An optical encoder on the back of a motor needs a base to hold its lamp and its circuit board. Heights are from the motor's rear face, which has a Ø10 centre hole and two M2 threads at 12 mm radius, 120 degrees either side of the lamp. The lamp has a Ø5.4 flange at 7 mm height and 8.9 mm radius; its two legs, 2.54 mm apart, point down and their wires lead outward. The Ø32.6 board lies at 16.6 mm, on three 2.2 mm tapping screws at 13.7 mm radius, at 60, 180 and 300 degrees from the lamp. A Ø22 glass disc spins between 13.9 and 14.9 mm on a Ø8.5 hub that starts at 3 mm, and a Ø5 shaft comes through the middle. The cover leaves Ø33.3. Expect about 90 °C. Quantity: 10,000 a year.

Lamp and board must keep their places at 90 °C, so I mould floor, wall, posts and lamp holder as one piece in glass-filled PBT. Everything draws along the axis, so the tool needs no slides. Wall, posts, their cores and the lamp holder have 0.75 degree of draft; the spigot, the lamp's seat and the holes for screws and shaft are short enough to draw straight.

A spigot of Ø9.9 centres the base in the motor's hole. The floor is 1.5 mm thick. The wall is Ø32.4 and 1.6 mm thick at its foot, and the draft thins it to 1.2 mm at the top. Three Ø4.8 posts merge into the wall and stay about 0.5 mm off the disc. Each has a 1.8 mm screw hole from above, 6.5 mm deep, and is cored from beneath, so it has no thick section to sink.

The lamp's holder is Ø7.6 and stays about 0.85 mm clear of the hub. A Ø5.5 seat at 7 mm takes the flange. Below it a slot about 3.4 mm wide, open outward, lets the legs and wires out.

CAD program (build123d, mm):

```python
"""Encoder base."""

import math
from build123d import *

EDGE = 0.3  # lead-in on the spigot
CLEARANCE = {2: 2.2, 2.5: 2.7, 3: 3.4, 4: 4.5}
BRACKET_HOLE_D = 10
BASE_D, BASE_H, BASE_FLOOR, BASE_WALL, MOULD_DRAFT = 32.4, 16.6, 1.5, 1.6, 0.75
BASE_SPIGOT_L, BASE_BORE, BASE_SCREW_R, BASE_SCREW_ANGLE = 1.2, 7.4, 12, 120
POST_R, POST_D, POST_HOLE_D, POST_HOLE_L, POST_ANGLES = 13.7, 4.8, 1.8, 6.5, (60, 180, 300)
POST_CORE_D, POST_CORE_L = 2.4, 8.5
TRACK_R = 8.9
LAMP_Z = 7
LAMP_FLANGE_D = 5.4
HOLDER_D, HOLDER_H, HOLDER_SLOT = 7.6, 8.5, 3.5


def polar(radius, angle):
    return radius * math.cos(math.radians(angle)), radius * math.sin(math.radians(angle))


def outside_profile(points):
    """The (diameter, z) corners of a spigot, with its chamfers written out."""
    return chamfered([(0, points[0][1]), *points, (0, points[-1][1])])[1:-1]


def chamfered(points):
    out = []
    for k, (d, z, *size) in enumerate(points):
        if not size:
            out.append((d, z))
            continue
        for near in (points[k - 1], points[k + 1]):
            way = Vector((near[0] - d) / 2, near[1] - z).normalized() * size[0]
            out.append((d + 2 * way.X, z + way.Y))
    return out


def half_section(corners):
    """The sketch of a closed (diameter, z) outline, to be revolved about z."""
    with BuildSketch(Plane.XZ) as section:
        Polygon(*[(d / 2, z) for d, z in corners], align=None)
    return section.sketch


def to_axis(corners):
    return half_section([(0, corners[0][1]), *corners, (0, corners[-1][1])])


def ring_of(d0, d1, z0, z1, draft):
    """A moulded ring that tapers from z0 to z1."""
    lean = 2 * abs(z1 - z0) * math.tan(math.radians(draft))
    return half_section([(d0, z0), (d1, z0), (d1 - lean, z1), (d0 + lean if d0 else 0, z1)])


BASE_SCREWS = [polar(BASE_SCREW_R, side * BASE_SCREW_ANGLE) for side in (1, -1)]

with BuildPart() as base:
    revolve(ring_of(0, BASE_D, 0, BASE_FLOOR, MOULD_DRAFT), Axis.Z)
    revolve(ring_of(BASE_D - 2 * BASE_WALL, BASE_D, 0, BASE_H, MOULD_DRAFT), Axis.Z)
    revolve(to_axis(outside_profile([(BRACKET_HOLE_D - 0.1, -BASE_SPIGOT_L, EDGE), (BRACKET_HOLE_D - 0.1, 0)])), Axis.Z)
    with BuildSketch():
        with Locations(*[polar(POST_R, angle) for angle in POST_ANGLES]):
            Circle(POST_D / 2)
    extrude(amount=BASE_H, taper=MOULD_DRAFT)
    with BuildSketch():  # the lamp's holder, open outward for its wires
        with Locations((TRACK_R, 0)):
            Circle(HOLDER_D / 2)
        with Locations((TRACK_R + HOLDER_D / 2, 0)):
            SlotCenterToCenter(HOLDER_D, HOLDER_SLOT - 0.2, mode=Mode.SUBTRACT)
    extrude(amount=HOLDER_H, taper=MOULD_DRAFT)
    with Locations((TRACK_R, 0, HOLDER_H)):
        Hole((LAMP_FLANGE_D + 0.1) / 2, HOLDER_H - LAMP_Z)
    with Locations(*[(*polar(POST_R, angle), BASE_H) for angle in POST_ANGLES]):
        Hole(POST_HOLE_D / 2, POST_HOLE_L)
    with BuildSketch():  # the posts are cored from beneath
        with Locations(*[polar(POST_R, angle) for angle in POST_ANGLES]):
            Circle(POST_CORE_D / 2)
    extrude(amount=POST_CORE_L, taper=MOULD_DRAFT, mode=Mode.SUBTRACT)
    with Locations(*BASE_SCREWS):
        Hole(CLEARANCE[2] / 2, BASE_FLOOR)
    Hole(BASE_BORE / 2, BASE_FLOOR)

result = base.part
```
